A feeder trolley stores its tape reels upright between thin dividers. The dividers need a floor that joins the trolley's two sides. Datum: trolley centre x, reel centre y (positive to the rear), dividers' feet z.
- Trolley sides: inner faces at x ±170, steel, 3 mm.
- Fourteen steel dividers, 1 mm thick, at 24 mm pitch from x -168 to +144, stand on it from y -110 to +105. Together they weigh about 4 kg.
- The reels rest on rods, not on the floor. Their lowest point is at z +3.
- A waste bin slides out beneath, with its rim at z -15.
- Operators reach in from the front with bare hands.
- The trolley is pushed over door sills. 300 a year.

Dividers and sides are steel and close together, so a welded joint is the simplest, and the floor is steel too: 2 mm DC01, laser-cut and folded once, then painted with the trolley. Two millimetres takes tack welds to the 1 mm dividers without much distortion, and leaves 13 mm above the bin. Spot welds won't do, as the dividers stand on edge and have no flange to lap the floor.

The sheet spans the full 340 mm between the sides and ties them together. It runs from y -120 to +110, a little beyond the dividers at both ends, which leaves room for the welds.

At the front the edge turns up by 16 mm, measured from the underside. The lip stiffens the long free edge against bumps and keeps scraps of tape from sliding out. Its upper edge must be deburred, as bare hands pass over it. The rear edge is hidden and stays flat.

The model, in build123d:

```python
"""Reel floor. The brief's datum lies at x 0, y -145, z 234 here."""

from build123d import *

X, Y, Z = Vector(1, 0, 0), Vector(0, 1, 0), Vector(0, 0, 1)
ADD = Mode.ADD


def pair(half, middle=0):
    return (middle - half, middle + half)


SKIN = 2
SIDE_X = 170
REEL_FLOOR_Z = 232
REEL_FLOOR_Y = (-265, -35)
REEL_LIP = 16


def outline(plane, corners):
    """A sketch through corners (u, v) or (u, v, radius)."""
    with BuildSketch(plane) as sketch:
        Polygon(*[corner[:2] for corner in corners], align=None)
        for corner in [c for c in corners if len(c) > 2 and c[2]]:
            fillet(sketch.vertices().sort_by_distance((*corner[:2], 0))[0], corner[2])
    return sketch.sketch


def prism(axis, corners, span, mode=ADD):
    """An outline in (y, z), (x, z) or (x, y), drawn out along X, Y or Z."""
    plane, way = {"X": (Plane.YZ.offset(min(span)), X), "Y": (Plane.XZ.offset(-min(span)), Y), "Z": (Plane.XY.offset(min(span)), Z)}[axis]
    extrude(outline(plane, corners), abs(span[1] - span[0]), dir=way, mode=mode)


def strip(path, thickness, radius=None):
    """The section of a folded sheet that lies left of a path; a corner's third number is its own inner radius."""
    points = [Vector(*corner[:2]) for corner in path]
    lefts = [Z.cross(b - a).normalized() for a, b in zip(points, points[1:])]
    near, far = [], []
    for corner, point, before, after in zip(path, points, [lefts[0], *lefts], [*lefts, lefts[-1]]):
        turn, inner = before.cross(after).Z, corner[2] if len(corner) > 2 else radius or thickness
        other = point + (before + after) * (thickness / (1 + before.dot(after)))
        near.append((point.X, point.Y, (inner + thickness * (turn > 0)) * (abs(turn) > 1e-6)))
        far.append((other.X, other.Y, (inner + thickness * (turn < 0)) * (abs(turn) > 1e-6)))
    return near + far[::-1]


with BuildPart() as floor:
    prism("X", strip([(REEL_FLOOR_Y[0], REEL_FLOOR_Z + REEL_LIP), (REEL_FLOOR_Y[0], REEL_FLOOR_Z), (REEL_FLOOR_Y[1], REEL_FLOOR_Z)], SKIN), pair(SIDE_X))

result = floor.part
```
